The barrel of a 36 kV expulsion fuse: when the link inside melts, an arc of up to 12.5 kA drives gas out of the bottom end. This part must contain the pressure, insulate along its length once the arc is out, and carry the holder's end pieces.

Datum is its lower end. Inside is a gas-producing liner, 17 mm across, over the full length of 510 mm. Metal ferrules are cemented round the outside, from 6 to 38 mm and from 477 mm to the top. Apart from local bosses, each must stay within 32 mm outside diameter.

3 mm pins lock the ferrules. They run crosswise with their axes 12.5 mm off the tube's centre line: one at 27 mm, and two at 492 mm, on opposite sides.

It hangs in sun and rain. The quantity is 20,000 a year.

Gas pressure stretches the wall round its circumference, and the tube must insulate at the same time. Filament-wound glass-epoxy does both, since most of the glass can run round the tube. It is wound on the liner, which leaves no gap between them, and sawn to 510 mm.

The outside diameter is 25.4 mm, so the wall is 4.2 mm. The locking pins cut across the outside of this wall as shallow grooves: their inner edge lies 11 mm from the axis, and 2.5 mm of wall remain before the liner. The pins thus lock the ferrules without opening a path for gas. A ferrule of 32 mm still has about 3 mm of metal round the tube.

The grooves are drilled through ferrule and tube together once the cement has set, so they line up. Paint protects the resin from the sun. Between the ferrules 439 mm stay bare. Bursting strength is to be proved by a breaking test.

The part in CadQuery (millimetres):

```python
"""Fuse tube."""

import cadquery as cq

SPRING_PIN_D = 3
TUBE_Z = 8
TUBE_D = 25.4
TUBE_L = 510
LINER_D = 17
CROSS_PIN_X = 12.5
TOP_FERRULE_Z = 485
TOP_PIN_Z = 15
LOW_PIN_Z = 35

CROSS_PINS = [(-CROSS_PIN_X, LOW_PIN_Z - TUBE_Z), *[(side * CROSS_PIN_X, TOP_FERRULE_Z + TOP_PIN_Z - TUBE_Z) for side in (-1, 1)]]

pins = (
    cq.Workplane("XZ")
    .pushPoints(CROSS_PINS)
    .circle(SPRING_PIN_D / 2)
    .extrude(TUBE_D, both=True)
)

tube = (
    cq.Workplane("XY")
    .circle(TUBE_D / 2)
    .circle(LINER_D / 2)
    .extrude(TUBE_L)
    .cut(pins)
)

result = tube
```
